A 120 N lid turns on a 12 mm pin held between two of these, one each side. They stand outside the vessel's ring.

Datum is the pin's centre with the lid shut. The ring is 30 high, from 48 to 18 below the pin, with a radius of 223. Its axis is 254 from the pin. The lid's rim has the same radius, begins 11 below the pin and swings up through 110°. The lid's arms measure 80 over their outer faces. The pin's clips sit 51.1 from the middle.

The pin must be free to move 2 up and 1.5 down, so that the lid settles on its gasket. A 10 mm stop pin joins the pair 19.9 toward the vessel and 22.5 below. The open lid leans on it with 12 N m, 28 from the hinge pin. Steam and hands reach them. We need 3,000 a year.

Seen from the side, this is a flat outline with two holes, so it is laser cut from 10 mm 304 plate, tumbled and welded to the ring. With 0.3 mm beside the arms, 10 mm of plate leaves 0.8 mm to the clip.

The foot meets the ring over its full 30 mm height, which gives a long weld. Above the ring the edge slopes back to 15 mm from the pin, and the top is rounded at 14 mm. In the cheek's plane the lid's rim comes no nearer to the pin than about 35 mm, so it swings past.

The pin runs in an upright slot 12.3 mm wide that gives it the 2 mm up and 1.5 mm down. At least 8.8 mm of plate remains round it.

The stop pin has a 10.2 mm hole. The leaning lid puts 12 N m / 28 mm = 430 N on it, shared by two cheeks.

The part in CadQuery (millimetres):

```python
"""Hinge cheek."""

from math import sqrt
import cadquery as cq

DECK_Z = 813
SPONGE_SET = 2
RING_R = 223
RING_H = 30
RING_Z = DECK_Z + SPONGE_SET
LAND_H = 4
PIN_D = 10
LID_GAP = 3
LID_H = 22
SQUEEZE = 1.5
LID_Z = RING_Z + RING_H + LAND_H + LID_GAP
HINGE_R = 254
HINGE_Z = LID_Z + LID_H / 2
LID_OPEN = 110
HINGE_T = 10
ARM_Y = 30
HINGE_PIN = 12
PIN_RISE, PIN_SINK = SQUEEZE + 0.5, 1.5  # slots let the lid ride on its gasket and be drawn down evenly
CHEEK_Y = ARM_Y + HINGE_T + 0.3
TAIL_L = 34
TAIL_W = 12
STOP_AT = (
    cq.Location((0, 0, 0), (0, 0, 1), -LID_OPEN)
    * cq.Location((TAIL_L - 6, -(TAIL_W + PIN_D) / 2, 0))
).toTuple()[0]


def hinge_cheek():
    """About the hinge pin: x outward, y up."""
    back, low = sqrt(RING_R ** 2 - CHEEK_Y ** 2) - HINGE_R, RING_Z - HINGE_Z
    return (
        cq.Workplane("XY")
        .polyline([(back, low), (15, low), (15, 18), (-15, 18), (-15, -4), (back, low + RING_H)])
        .close()
        .moveTo(0, (PIN_RISE - PIN_SINK) / 2)
        .slot2D(PIN_RISE + PIN_SINK + HINGE_PIN + 0.3, HINGE_PIN + 0.3, 90)
        .pushPoints([STOP_AT])
        .circle(PIN_D / 2 + 0.1)
        .extrude(HINGE_T)
        .edges("|Z and >Y")
        .fillet(14)
    )


result = hinge_cheek()
```
